The rotor of an oil-lubricated vane pump turns off-centre in a bore of 200 mm diameter and 224 mm length, and drives three sliding vanes.

Requirements, with lengths from the middle of the bore:

- The shaft lies 13.9 mm above the bore's axis. Leave 0.1 mm between rotor and bore at the top, and 0.2 mm of end play in all.
- Vanes: 48 mm high, 7.9 mm thick, 223.5 mm long, evenly spaced. Each sinks in fully at the top.
- At both ends: bearing ring of 40 mm bore from 116 to 138 mm, seal sleeve of 35 mm bore to 158 mm, and hub of 32 mm bore to 193 mm, with a 10 x 8 x 28 mm key. The end plates' openings are 56 mm wide.
- A washer and an M10 screw hold the fan's hub on one end.
- Speed 1,460 rpm; torque 36 N m, and 90 N m at starting.
- Make 400 a year.

Body and shaft are one piece of ductile iron, so no joint between them can work loose or run out. It is turned from cast bar, slotted, ground on its seats and balanced.

The bore and the top gap fix the body: 200 - 2 x (13.9 + 0.1) = 172 mm. Its length is 223.8 mm, which leaves the 0.2 mm of end play. The slots are 8 mm wide and 48.2 mm deep, so a vane at the top still has about 0.3 mm below it.

The seats step down outward, from 40.02 to 35.03 and 31.98 mm, so each ring passes the outer seats freely before it reaches its own. A 47 mm collar stops the bearing ring and clears the plate's opening. Reliefs 2 mm wide let the grinding wheel run out.

Starting torque presses the keyway's side with 90,000 / 13.1 / (4.2 x 18) = 91 N/mm², which this iron bears. The shaft ends 0.5 mm inside the hub, so the washer clamps the hub and not the shaft.

The model, in FreeCAD:

```python
"""Rotor. Ductile iron, in one with its shaft; origin in its middle"""

import FreeCAD as App
import Part
from FreeCAD import Vector
from math import radians, tan

DRILL_POINT, RUN_OUT = 140, 3  # a blind thread is drilled so many pitches deeper
M10 = (10, 1.5)
ROTOR_D = 172
END_PLAY = 0.2
CYL_L = 224
VANE_ANGLES = (60, 180, 300)
SLOT_W, SLOT_DEPTH = 8, 48.2
BEARING_BORE = 40
BEARING_W = 22
BEARING_AT = 4
SLEEVE_BORE = 35
SLEEVE_L = 20
SLEEVE_AT = BEARING_AT + BEARING_W
SHAFT_D, HUB_L, HUB_AT = 32, 35, SLEEVE_AT + SLEEVE_L
ROTOR_FACE, ROTOR_END, COLLAR_D = (CYL_L - END_PLAY) / 2, CYL_L / 2 + HUB_AT + HUB_L - 0.5, 47
ROTOR_SEATS = [(BEARING_BORE + 0.02, CYL_L / 2 + BEARING_AT, CYL_L / 2 + SLEEVE_AT - 0.2),  # diameter, from and to, from the rotor's middle
               (SLEEVE_BORE + 0.03, CYL_L / 2 + SLEEVE_AT - 0.2, CYL_L / 2 + HUB_AT - 0.2),
               (SHAFT_D - 0.02, CYL_L / 2 + HUB_AT - 0.2, ROTOR_END)]
RELIEF_W, RELIEF_DEPTH, CENTRE_D = 2, 0.3, 15  # grinding reliefs; centre holes DIN 332 D
KEY_W = 10
KEY_H = 8
KEY_L = 28
KEY_SEAT = 5
KEY_X = CYL_L / 2 + HUB_AT + HUB_L / 2
X = Vector(1, 0, 0)
Z = Vector(0, 0, 1)


def tapped_centre(thread, depth):
    """Radius and x of a centre hole, from the drill's point to the mouth."""
    d, pitch = thread
    drill_r = (d - pitch) / 2
    drill_depth = depth + RUN_OUT * pitch
    tip_depth = drill_depth + drill_r / tan(radians(DRILL_POINT / 2))
    return [(0, ROTOR_END - tip_depth),
            (drill_r, ROTOR_END - drill_depth),
            (drill_r, ROTOR_END - depth),
            (d / 2, ROTOR_END - depth),
            (d / 2, ROTOR_END - (CENTRE_D - d) / 2 / tan(radians(30))),
            (CENTRE_D / 2, ROTOR_END)]


def shaft_end():
    """Radius and x of the rotor's stub, from its end to the body: hub, sleeve and bearing seats, each with a lead-in and a relief."""
    corners = []
    for d, start, stop in reversed(ROTOR_SEATS):
        corners += [(d / 2 - 0.4, stop), (d / 2, stop - 1), (d / 2, start + RELIEF_W),
                    (d / 2 - RELIEF_DEPTH, start + RELIEF_W), (d / 2 - RELIEF_DEPTH, start)]
    return [*corners, (COLLAR_D / 2, ROTOR_SEATS[0][1]), (COLLAR_D / 2, ROTOR_FACE), (ROTOR_D / 2, ROTOR_FACE)]


def key_slot(x):
    """The room of a round-ended key, up from its seat."""
    r, c, z = KEY_W / 2, (KEY_L - KEY_W) / 2, SHAFT_D / 2 - KEY_SEAT
    a, b = Vector(x - c, -r, z), Vector(x + c, -r, z)
    e, f = Vector(x + c, r, z), Vector(x - c, r, z)
    outline = Part.Wire([Part.makeLine(a, b),
                         Part.Arc(b, Vector(x + c + r, 0, z), e).toShape(),
                         Part.makeLine(e, f),
                         Part.Arc(f, Vector(x - c - r, 0, z), a).toShape()])
    return Part.Face(outline).extrude(Z * KEY_H)


# the profile hangs below the axis, so that the seam of the body falls into a vane slot
half = tapped_centre(M10, 28) + shaft_end()
points = [Vector(x, 0, -r) for r, x in half] + [Vector(-x, 0, -r) for r, x in reversed(half)]
rotor = Part.Face(Part.makePolygon(points + points[:1])).revolve(Vector(0, 0, 0), X, 360)

cuts = []
for angle in VANE_ANGLES:
    slot = Part.makeBox(CYL_L, SLOT_W, SLOT_DEPTH + 1,  # 1 mm out of the body
                        Vector(-CYL_L / 2, -SLOT_W / 2, ROTOR_D / 2 - SLOT_DEPTH))
    cuts.append(slot.rotated(Vector(0, 0, 0), X, -angle))
cuts += [key_slot(-KEY_X), key_slot(KEY_X)]

result = rotor.cut(cuts).removeSplitter()
Part.show(result)
```
